Design the screw that moves a tailstock's quill. The hand turns it through a hub at the rear; the screw travels with the quill through a fixed nut.

Datum: the front face of a bronze thrust washer, 12.5 x 18 x 1 mm, that the screw must pull against.

Behind it: a 10 mm long bush, 12 mm bore; a second washer; then the hub, bored 12 mm and 13 mm deep from 12.1 mm. A 4 mm cross pin sits at 17.1 mm.

Ahead of it: an M12 x 1.75 nut, 18 mm thick, whose middle lies between 48.9 and 73.9 mm away over the stroke. With the quill forward, a 19 mm pocket leaves 3.9 mm of depth next to the washer, and the 13 mm hole beyond it ends at 79.9 mm.

Hard use means 6.1 N m and 3.1 kN. Build 300 a year.

One turned bar of C45 does it: journal, collar and thread on a common axis.

The collar is 17 mm across and 3 mm thick, so it pulls on the washer and still has 0.9 mm free in the pocket. Behind it the journal is 11.94 mm, giving 0.06 mm of play in the bush. It is 23 mm long and ends 2.1 mm short of the hub's floor, so the cross pin alone sets the position.

The thread runs to 79.5 mm, 0.4 mm short of the blind end. At full withdrawal its full part still reaches 4.4 mm past the nut's middle; a much shorter screw would lose engagement there.

A 9.5 mm relief, 4 mm long, lets the threading tool run out before the collar. At 3.1 kN it sees 44 N/mm2 of direct stress, or about 55 with the twist. The tip has a 1.2 mm lead-in and a centre hole for support in the lathe.

CAD program (CadQuery, mm):

```python
"""Feed screw."""

from math import radians, tan
import cadquery as cq

POINT_ANGLE = 60
PIP_L = 2.5  # depth of the centre hole in the tip
LINK_T = 10
FEED_D = 12
FEED_L = 79.5
COLLAR_D = 17
COLLAR_L = 3
RELIEF_D = 9.5
RELIEF_L = 4
JOURNAL_PLAY = 0.06
SHIM_T = 1
END_PLAY = 0.1  # the rear shim is picked to leave this, with a slip pin in the hub
PIN_D = 4
HUB_BORE_L = 13
HUB_PIN_Z = 5
EDGE, LEAD_IN = 0.5, 1.2
JOURNAL_D = FEED_D - JOURNAL_PLAY
JOURNAL_L = LINK_T + 2 * SHIM_T + HUB_BORE_L - 2
SCREW_PIN_Z = -(LINK_T + 2 * SHIM_T + END_PLAY + HUB_PIN_Z)


def section(*steps):
    """Half section of a round piece along z, from (diameter, z) corners."""
    return cq.Workplane("XZ").polyline([(d / 2, z) for d, z in steps]).close()


body = section(
    (0, -JOURNAL_L), (JOURNAL_D - 2 * EDGE, -JOURNAL_L), (JOURNAL_D, EDGE - JOURNAL_L), (JOURNAL_D, 0),
    (COLLAR_D, 0), (COLLAR_D, COLLAR_L),
    (RELIEF_D, COLLAR_L), (RELIEF_D, COLLAR_L + RELIEF_L), (FEED_D, COLLAR_L + RELIEF_L),
    (FEED_D, FEED_L - LEAD_IN), (FEED_D - 2 * LEAD_IN, FEED_L),
    (2 * PIP_L * tan(radians(POINT_ANGLE / 2)), FEED_L), (0, FEED_L - PIP_L),
).revolve(360, (0, 0), (0, 1))

pin_hole = (
    cq.Workplane("YZ", origin=(0, 0, SCREW_PIN_Z))
    .circle(PIN_D / 2)
    .extrude(JOURNAL_D, both=True)
)

result = body.cut(pin_hole)
```
